When a robot's shoulder overruns forwards at full speed, this pad has to catch the arm. It sits on a flat steel face on the arm and meets a flat iron face on the turret.

Distances are from the shoulder axis. The steel face runs from 105 to 168 mm, and the iron face is 33 mm wide. The pad must touch squarely, over its whole length at once, with its striking face on a line through distances 107 to 166. From there the arm may turn 9.4 degrees more before metal meets metal. In that angle the pad has to absorb 745 J and recover. The steel face behind it can be machined to any slope. The pad works between two walls 35 mm apart: the arm's side, 2 mm off the iron face's free edge, and a web of the turret, which rises at the other edge from distance 140 inward. Toward the axis a round ring of the turret, of 105 mm radius, ends the room. Shop air, 5 to 40 °C, some coolant. 400 a year.

The outer end of the pad is pressed further than the inner end, in proportion to its distance from the axis. A pad of even thickness would be overloaded outside and idle inside. This one is a wedge, 30 mm thick at 107 mm and 46 mm at 166 mm. At 9.2 degrees the two ends give 17.3 and 26.9 mm, which is about 58 % of the thickness at both.

The material is urethane (TPU) of 95 Shore A, which takes about 11 J/cm³ at its limit of 60 %. The pad is 59 mm long and 31 mm wide, so it holds 59 × 31 × 38 = 69.5 cm³ and can take 764 J at that limit. But it reaches 60 % only at about 9.5 degrees, where metal already touches, so there is no real margin over the 745 J asked. A drop test must settle it, cold and warm.

The 11 J/cm³ is for a pad that bulges freely, and this one can't. Urethane keeps its volume, so at 58 % it must spread to about 2.4 times its area, but it has only 2 mm to the arm's side and to the web, and 3 mm to the ring. It will be stiffer than the sum says and push harder on the arm and the turret. The drop test must have these walls in place and measure the force, and the steel piece's screws must be checked against it.

The width stays inside the 33 mm iron face. The section is the same all the way across, so pads are sawn from bevelled strip and need no mould. The sloping back is bonded to the steel.

The part in build123d (millimetres):

```python
"""Forward buffer."""

import math
from dataclasses import dataclass
from functools import cache
from build123d import *

Z = Vector(0, 0, 1)


def path(corners, inset=0):
    """Lines (a, b) and arcs (a, middle, b) counter-clockwise through corners (u, v) or (u, v, radius), moved inward by inset."""
    if sum(a[0] * b[1] - a[1] * b[0] for a, b in zip(corners, corners[1:] + corners[:1])) < 0:
        corners = corners[::-1]
    bends = []
    for before, here, after in zip(corners[-1:] + corners[:-1], corners, corners[1:] + corners[:1]):
        come, go = (Vector(*here[:2]) - Vector(*before[:2])).normalized(), (Vector(*after[:2]) - Vector(*here[:2])).normalized()
        half = math.atan2(come.cross(go).Z, come.dot(go)) / 2
        inward, sense = Z.cross(come + go).normalized(), math.copysign(1, half)
        corner = Vector(*here[:2]) + inward * inset / math.cos(half)
        radius = max(here[2] - sense * inset, 0.2) if len(here) > 2 and here[2] else 0
        reach = radius * abs(math.tan(half))
        bends.append((corner - come * reach, corner + inward * sense * radius * (1 / math.cos(half) - 1), corner + go * reach))
    pieces = [piece for bend, following in zip(bends, bends[1:] + bends[:1]) for piece in (bend, (bend[2], following[0]))]
    return [piece for piece in pieces if (piece[0] - piece[-1]).length > 1e-6]


def outline(corners, inset=0):
    """The face within that path; a plain number is a circle's diameter."""
    if isinstance(corners, (int, float)):
        return Face(Wire.make_circle(corners / 2 - inset))
    return Face(Wire([Edge.make_three_point_arc(*p) if len(p) == 3 else Edge.make_line(*p) for p in path(corners, inset)]))


@dataclass(frozen=True)
class Wedge:
    """A urethane pad that thickens with its distance from the pivot, so that all of it is pressed by the same share. Its striking face begins at start from the pivot."""

    start: int
    length: int
    width: int
    thin: int
    thick: int

    def at(self, distance):
        """Its thickness there."""
        return self.thin + (self.thick - self.thin) * (distance - self.start) / self.length

    @property
    def section(self):
        return [(0, 0), (0, -self.thin), (self.length, -self.thick), (self.length, 0)]


FORWARD_BUFFER = Wedge(107, 59, 31, 30, 46)


@cache
def make_wedge(pad):
    """A length of bevelled strip. It strikes with z = 0, and its thin end is at x = 0."""
    with BuildPart() as strip:
        with BuildSketch(Plane.XZ):
            add(outline(pad.section))
        extrude(amount=pad.width / 2, both=True)
    return strip.part


result = make_wedge(FORWARD_BUFFER)
```
